The rod links a gripper's piston to two levers above it. All heights are from the rod's lower end, with the piston raised, in mm.

The lower end stands 4.8 deep in a 10 mm bore in the piston, sealed by an O-ring. An M5 screw from below enters it by 9.6 and is tightened to 3 N m. A bush of 10.015 bore guides the rod from 6.3 to 10.3, and a 10 mm lip seal follows up to 13.5. The rod goes in from above.

At 36.8 it carries a loose cross pin, 4 × 11.8. Two lever forks, together 6 thick, reach this pin from opposite sides.

The top moves in a room 12.2 wide and 21.6 long, with its roof at 42.8. After the 14.5 stroke, the room's floor lies at 29.3 on the rod. The pull is 580 N at most. Greased, indoors, 2,000 a year.

Stainless 303 turns easily and resists damp air. The load is mild, so the rod needs no hardening; only the length under the seal is ground. The shank is 9.96 mm, giving 0.055 mm in the bush. A 20° taper at its lower end opens the seal's lips during fitting.

The head is 15 mm across, with flats 12 mm apart. In the 12.2 mm room these flats stop the rod turning, so they take the screw's torque. The walls also keep the loose pin in, and its 4.02 mm hole needs no fastening.

A slot 6.2 mm wide and 11 mm deep takes the forks. It flares by 25° at both sides to lead them in. The cheeks are 2.9 mm thick. Less its chamfers, the pin bears on about 2.5 mm of each, with 580 / (2 × 2.5 × 4) = 29 MPa.

A 45° cone joins head and shank. It starts 29.6 mm up, and so clears the floor by 0.3 mm.

CAD program (OpenSCAD, mm):

```openscad
// Piston rod.

$fn = 96;
eps = 0.01;

PITCH = 0.8; // M5
RUN_OUT = 3; // pitches of drilled hole past a blind thread
DRILL_POINT = 140;
MOUTH = 0.3;
LEAD = 0.5; // chamfer round the top of the head
BORE_TOP = 43.5;
SEAL_LEAD = [0.4, 1.1]; // 20 degrees to ISO 3601-2, where the rod enters its lip seal and the piston's O-ring
ROD_D = 10;
PLAY = 0.04;
BUMPER_T = 1.5;
PISTON_TOP = BORE_TOP - BUMPER_T;
SPIGOT_L = 4.8;
PISTON_M = 5;
ROD_THREAD_DEPTH = 12;
CROSS_PIN_Z = 74;
CROSS_HOLE = 4.02;

// a cone of 45 degrees joins the head to the shank
ROD_TOP = 78.5;
HEAD_D = 15;
HEAD_W = 12;
HEAD_H = 9.2;

// beyond this length the cheeks flare by 25 degrees, to lead the forks in
ROD_SLOT_W = 6.2;
ROD_SLOT_DEPTH = 11;
ROD_SLOT_L = 10.4;
ROD_SLOT_FLARE = 25;

ROD_Z = PISTON_TOP - SPIGOT_L;
top = ROD_TOP - ROD_Z;
pin_z = CROSS_PIN_Z - ROD_Z;

function point_length(d) = d / 2 / tan(DRILL_POINT / 2);

function tap_drill(m) = m - PITCH;

function drilled_depth(depth) = depth + RUN_OUT * PITCH;

// What a drill leaves, along +Z from the face; depth is that of the full diameter.
module hole(d, depth, mouth) {
    rotate_extrude()
        polygon([
            [0, -eps],
            [d / 2 + mouth + eps, -eps],
            [d / 2, mouth],
            [d / 2, depth],
            [0, depth + point_length(d)]
        ]);
}

module tapped_hole(m, depth, mouth = MOUTH) {
    core = tap_drill(m);
    end = drilled_depth(depth);
    rotate_extrude()
        polygon([
            [0, -eps],
            [m / 2 + mouth + eps, -eps],
            [m / 2, mouth],
            [m / 2, depth],
            [core / 2, depth],
            [core / 2, end],
            [0, end + point_length(core)]
        ]);
}

module rod_profile() {
    r = (ROD_D - PLAY) / 2;
    head = HEAD_D / 2;
    polygon([
        [0, 0],
        [r - SEAL_LEAD[0], 0],
        [r, SEAL_LEAD[1]],
        [r, top - HEAD_H - head + r],
        [head, top - HEAD_H],
        [head, top - LEAD],
        [head - LEAD, top],
        [0, top]
    ]);
}

// The rod's slot, its cheeks run out to this reach on both sides.
module slot(reach) {
    x = ROD_SLOT_L / 2;
    y = ROD_SLOT_W / 2;
    wide = y + (reach - x) * tan(ROD_SLOT_FLARE);
    polygon([
        [reach, wide], [x, y], [-x, y], [-reach, wide],
        [-reach, -wide], [-x, -y], [x, -y], [reach, -wide]
    ]);
}

difference() {
    intersection() {
        rotate_extrude() rod_profile();
        translate([-HEAD_D, -HEAD_W / 2, -1])
            cube([2 * HEAD_D, HEAD_W, top + 2]);
    }

    translate([0, 0, top - ROD_SLOT_DEPTH])
        linear_extrude(ROD_SLOT_DEPTH + eps)
            slot(HEAD_D / 2 + 1);

    translate([0, -HEAD_W / 2, pin_z])
        rotate([-90, 0, 0])
            hole(CROSS_HOLE, HEAD_W + eps, MOUTH);

    tapped_hole(PISTON_M, ROD_THREAD_DEPTH);
}
```
